On our dispensing robot, this part moves up and down behind a sheet cover and carries the glue head outside it. Datum: the guide block's mounting face, its centre height, and the machine's centreline.

- Guide block: centre 14 mm left; M3 threads on a 25 mm square.
- Belt clamp: stands 1 mm ahead of the datum face, between 11 and 27 mm right. M3 threads 17.6 mm right, at heights −6 and 10.
- Stop block behind: M3 threads 32.5 mm right, heights 0 and 6.5.
- Sensor flag behind: two M3 screws 20 mm left, heights 35 and 47.
- Cover: inside width 75.6 mm; inner face 9.8 mm and outer face 11 mm ahead. Its slot is 42 mm wide, open below; at the upper stop it ends at height −14.
- Head plate: four M4 screws, 12 mm either side of centre, heights −41 and −23. It must clear the cover.

Load: 52 N, 47 mm ahead of the head joint. 300 a year.

The cover decides the section. There is 9.8 mm behind it, so the slide is a plate 8 mm thick, which leaves 1.8 mm free. At the bottom a boss rises 4 mm more and ends 1 mm outside the cover, so the head plate runs clear of the paint.

The boss is 40 mm wide in the 42 mm slot and 29 mm high. Its top stays 3 mm below the slot's end at the upper stop. Four M4 threads go through boss and plate, 12 mm deep on the left and 11 mm on the right, where they run out into the belt clamp's groove. The head's moment loads the screws lightly: 52 x 47 / 18 = 136 N, shared by two.

A groove 1 mm deep on the back takes the belt clamp, so clamp and guide block both seat properly.

The plate is 74 x 98 mm, milled from aluminium 6061 and anodised. Screws into block, clamp and stop have heads sunk 3 mm, clear of the cover.

The part in build123d (millimetres):

```python
"""Z slide."""

import math
from functools import cache
from typing import NamedTuple
from build123d import *

DOWN = (0, 0, -1)
SIDES = (-1, 1)
CUT = Mode.SUBTRACT
PITCH = {2.5: 0.45, 3: 0.5, 4: 0.7, 5: 0.8, 6: 1.0, 8: 1.25}
CLEARANCE = {2.5: 2.9, 3: 3.4, 4: 4.5, 5: 5.5, 6: 6.6}
COUNTERBORE = {2.5: 5, 3: 6, 4: 8, 5: 10, 6: 11}
DRILL_POINT = 118
EDGE_BREAK = 0.3
PULLEY_R = 6.11
CLAMP_W = 7
CLAMP_MID = PULLEY_R - CLAMP_W / 2
CLAMP = (22, 16, 8)
FLAG_L = 20
FLAG_HOLES = (6, 6)
SHOULDER_H = 1


class Guide(NamedTuple):
    rail_w: float
    rail_h: float
    pitch: float
    block_w: float
    block_l: float
    height: float
    gap: float
    screws: tuple  # along, across
    thread: float


MGN15H = Guide(15, 10, 40, 32, 58.8, 16, 4, (25, 25), 4)
SLIDE_T = 8  # the plate, without its boss
Z_TOP = 4  # the head stands this far under the top of its stroke
Z_RAIL_X = -14
Z_BLOCK_Y = 121
Z_BELT_X = 15
Z_CLAMP = 123
Z_SENSOR = (-26, 176)
Z_STOP, Z_STOP_X, Z_STOP_SCREWS, Z_DOG_Y = (9, 22, 13), 32.5, (12, 18.5), 120  # blocks beside the belt; their screws from the struck end
Z_SLIDE_X, Z_SLIDE_Y, Z_BOSS, Z_GROOVE_X = (-37, 37), (75, 173), (40, 29, 4), (11, 27)
BOSS_SCREWS = [(x, y) for x in (-12, 12) for y in (80, 98)]


class Holes(NamedTuple):
    """Like holes: their mouths, the way into the metal, and the depth at full diameter."""
    kind: str  # drilled, tapped or reamed
    d: float
    at: list
    along: tuple
    depth: float
    blind: bool = False
    head: tuple = (0, 0)  # counterbore: diameter, depth
    sink: float = 0  # diameter of a 90 degree countersink
    pitch: float = 0

    @property
    def core(self):
        """The drill's diameter."""
        return round(self.d - (0.1 if self.blind else 0.2), 1) if self.kind == "reamed" else round(self.d - self.pitch, 2 if self.d <= 3 else 1)

    @property
    def core_depth(self):
        return self.depth + self.blind * {"tapped": 3 * self.pitch, "reamed": 1}.get(self.kind, 0)

    def seats(self, lift=0.0):
        """Where a screw's head bears in each hole, z out of the metal."""
        way = Vector(self.along)
        return [Location(Plane(Vector(p) + way * (self.head[1] - lift), z_dir=-way)) for p in self.at]

    def exits(self):
        """The far end of each hole, z out of the metal."""
        way = Vector(self.along)
        return [Location(Plane(Vector(p) + way * self.depth, z_dir=way)) for p in self.at]


def drilled(d, at, along, depth, **more):
    return Holes("drilled", d, at, along, depth, **more)


def clear(m, at, along, depth, bore=0, broken=False):
    """Clearance holes for M screws, counterbored that deep; a counterbore that hands meet has its edge broken."""
    return drilled(CLEARANCE[m], at, along, depth, head=(COUNTERBORE[m], bore) if bore else (0, 0), sink=broken * (COUNTERBORE[m] + 2 * EDGE_BREAK))


def tapped(m, at, along, depth, pitch=0, **more):
    return Holes("tapped", m, at, along, depth, pitch=pitch or PITCH[m], **more)


def on(z, points):
    return [(x, y, z) for x, y in points]


def square(x, y, pitch_x, pitch_y):
    return [(x + i * pitch_x / 2, y + j * pitch_y / 2) for i in SIDES for j in SIDES]


def half_section(points):
    with BuildSketch(Plane.XZ) as outline:
        Polygon(*points, align=None)
    return outline.sketch


def turned(points, mode=Mode.ADD):
    """Revolves a list of (radius, z) about Z."""
    return revolve(half_section(points), Axis.Z, mode=mode)


def block(xs, ys, zs, mode=Mode.ADD):
    """A box between two x, two y and two z."""
    with Locations((sum(xs) / 2, sum(ys) / 2, sum(zs) / 2)):
        Box(abs(xs[1] - xs[0]), abs(ys[1] - ys[0]), abs(zs[1] - zs[0]), mode=mode)


def across(size):
    return (-size / 2, size / 2)


def cut_holes(groups):
    for holes in groups.values():
        r, core, end = holes.d / 2, holes.core / 2, -holes.core_depth
        rim = holes.head[0] / 2 or r
        mouth = [(holes.sink / 2, 0), (rim, rim - holes.sink / 2)] if holes.sink else [(rim, 0)]
        if holes.head[0]:
            mouth += [(rim, -holes.head[1]), (r, -holes.head[1])]
        floor = [(core, -holes.depth), (core, end)] if end < -holes.depth else []
        tip = end - holes.blind * core / math.tan(math.radians(DRILL_POINT / 2))
        with BuildPart(mode=Mode.PRIVATE) as cutter:
            turned([(0, 0), *mouth, (r, -holes.depth), *floor, (0, tip)])
        with Locations(*holes.seats(lift=holes.head[1])):
            add(cutter.part, mode=CUT)


FLAG_SCREWS = [(s * FLAG_HOLES[0], FLAG_HOLES[1]) for s in SIDES]
Z_FLAG_Y = Z_SENSOR[1] - FLAG_L / 2 - Z_TOP
Z_SLIDE_HOLES = {
    "block": clear(3, on(SLIDE_T, square(Z_RAIL_X, Z_BLOCK_Y, *MGN15H.screws)), DOWN, SLIDE_T, bore=3),
    "clamp": clear(3, [(Z_BELT_X + CLAMP_MID, Z_CLAMP + s * CLAMP[2], SLIDE_T) for s in SIDES], DOWN, SLIDE_T - SHOULDER_H, bore=3),
    "flag": tapped(3, [(Z_SENSOR[0] + v, Z_FLAG_Y + u, SLIDE_T) for u, v in FLAG_SCREWS], DOWN, SLIDE_T),
    "stop": clear(3, [(Z_STOP_X, Z_DOG_Y - Z_STOP[1] / 2 + u, SLIDE_T) for u in Z_STOP_SCREWS], DOWN, SLIDE_T, bore=3),
    "tool plate": tapped(4, on(SLIDE_T + Z_BOSS[2], BOSS_SCREWS), DOWN, SLIDE_T + Z_BOSS[2]),
}


@cache
def make_z_slide():
    """Its boss reaches through the cover's slot. x runs right from the machine's centreline, y up and z forward from the
    guide block's mounting face. The guide block's centre, height 0 in the brief, lies at y = 121."""
    with BuildPart() as slide:
        block(Z_SLIDE_X, Z_SLIDE_Y, (0, SLIDE_T))
        block(across(Z_BOSS[0]), (Z_SLIDE_Y[0], Z_SLIDE_Y[0] + Z_BOSS[1]), (SLIDE_T, SLIDE_T + Z_BOSS[2]))
        block(Z_GROOVE_X, Z_SLIDE_Y, (0, SHOULDER_H), CUT)
        cut_holes(Z_SLIDE_HOLES)
    return slide.part


result = make_z_slide()
```
